The fuselage of a small unmanned aircraft is two ABS half shells that meet in the vertical centre plane. Ahead of the hatch, their top joint needs backing from inside, and the same piece must hold down the hatch's front end. Datum: x forward from the propeller, z up from the thrust line.

- Hatch opening ends at x 928; the nose frame begins at x 1065.
- Outside top line: z 76.7 at x 929, 70 at x 1010, 53.7 at x 1062. Shells are 1.1 to 1.3 mm thick there.
- Two hoops, at x 934 to 937 and 1040 to 1043, leave gaps 20 and 15 mm wide, at least 2.5 mm deep from the outside.
- The hatch's tongue slides beneath, as far as x 942. Its top lies 2.6 mm below the fuselage's outside and pulls up with at most 10 N.
- −10 to 40 °C; 150 a year.

This is a thin strip that must follow a top line falling 23 mm while the fuselage narrows. A flat strip would have to be forced into that double curve. Printing it in PA12 gives the curve directly, and 150 a year doesn't pay for a tool.

It runs from x 929 to 1062. Its width tapers from about 19 to 12 mm, which gives each shell a bond half that wide and passes both hoops.

The thickness follows from the stack. The strip starts 1.44 mm under the outside, which leaves 0.14 to 0.32 mm for epoxy. At 1.0 mm thick it ends at 2.44 mm, 0.2 mm above the hatch's tongue.

The tongue's 10 N presses the strip up against the shells, so the load doesn't peel the bond.

The model, in build123d:

```python
"""Nose spine. Seam strip."""

import math
from build123d import *

HULL = [(53, 24.5, -24, 25, 2.0), (82, 30, -42, 36, 2.2), (130, 38, -63, 42, 2.5), (200, 45, -72, 46, 2.6), (300, 52, -73, 51, 2.6), (450, 61, -73, 62, 2.6), (600, 68, -72, 72, 2.6),
        (750, 70, -71, 77, 2.6), (860, 70, -69, 78, 2.6), (950, 67, -66, 76, 2.5), (1010, 60, -60, 70, 2.4), (1055, 48, -48, 57, 2.2), (1082, 34, -32, 40, 2.1), (1096, 21, -18, 24, 2.0)]
HULL_DRAFT = 2  # each half leans in from the seam
LINING = 1.44  # depth under the outside at which frames and strips begin
STRIP, STRIP_SPREAD = 1.0, 8  # seam strips: thickness, degrees to each side of the seam
HATCH_X = 383
OPENING_TO = 545
NOSE_FRAME_X = 1065


def smooth(rows, x):
    """The row at x, on curves that pass through the given rows without overshoot and run on straight past the ends."""
    rates = [[(v - u) / (b[0] - a[0]) for u, v in zip(a, b)] for a, b in zip(rows, rows[1:])]
    slopes = [rates[0], *([2 * p * q / (p + q) if p * q > 0 else 0 for p, q in zip(a, b)] for a, b in zip(rates, rates[1:])), rates[-1]]
    if not rows[0][0] < x < rows[-1][0]:
        k = 0 if x <= rows[0][0] else -1
        return [value + slope * (x - rows[k][0]) for value, slope in zip(rows[k], slopes[k])][1:]
    k = max(i for i, row in enumerate(rows) if row[0] <= x)
    h = rows[k + 1][0] - rows[k][0]
    t = (x - rows[k][0]) / h
    return [(1 + 2 * t) * (1 - t) ** 2 * a + t * (1 - t) ** 2 * h * p + t * t * (3 - 2 * t) * b + t * t * (t - 1) * h * q for a, b, p, q in zip(rows[k], rows[k + 1], slopes[k], slopes[k + 1])][1:]


def steps(start, end, count):
    return [start + (end - start) * k / count for k in range(count + 1)]


def curve(points):
    return Edge.make_spline(points, parameters=list(range(len(points))))


def strip(outer, inner):
    """The closed outline between two curves that run the same way."""
    return Wire([curve(outer), Edge.make_line(outer[-1], inner[-1]), curve(inner[::-1]), Edge.make_line(inner[0], outer[0])])


def hull_skin(x, turn):
    half, keel, spine, n = smooth(HULL, x)
    across, up = math.sin(math.radians(turn)), -math.cos(math.radians(turn))
    reach = (abs(across) ** n + abs(up) ** n) ** (-1 / n)
    y = half * reach * across
    return Vector(x, y, (spine + keel) / 2 + ((spine - keel) / 2 - abs(y) * math.tan(math.radians(HULL_DRAFT))) * reach * up)


def hull_normal(x, turn):
    return (hull_skin(x, turn + 0.05) - hull_skin(x, turn - 0.05)).cross(hull_skin(x + 0.1, turn) - hull_skin(x - 0.1, turn)).normalized()


def hull_point(x, turn, depth=0.0):
    """The point of section x that lies depth under the outside. turn: 0 at the keel, 90 at the left flank, 180 at the spine, negative on the right."""
    n = hull_normal(x, turn)
    return hull_skin(x, turn) - Vector(0, n.Y, n.Z) * (depth / (n.Y ** 2 + n.Z ** 2))


def hull_stations(start, end, density=19):
    """Sections from start to end, closer together toward nose and tail."""
    spread = lambda x: math.acos(min(max((573 - x) / 528, -1), 1))
    return [573 - 528 * math.cos(a) for a in steps(spread(start), spread(end), max(4, round((spread(end) - spread(start)) * density)))]


def band(start, end, turn, spread, depth=LINING, thickness=STRIP, rise=lambda x: 0):
    """A strip that follows the fuselage from start to end, spread degrees to each side of turn."""
    arc = lambda x, under: [hull_point(x, t, under - rise(x)) for t in steps(turn - spread, turn + spread, 2 * max(3, round(spread / 8)))]
    return Solid.make_loft([strip(arc(x, depth), arc(x, depth + thickness)) for x in hull_stations(start, end, 40)])


with BuildPart() as spine:
    add(band(HATCH_X + OPENING_TO + 1, NOSE_FRAME_X - 3, 180, STRIP_SPREAD))

result = spine.part
```
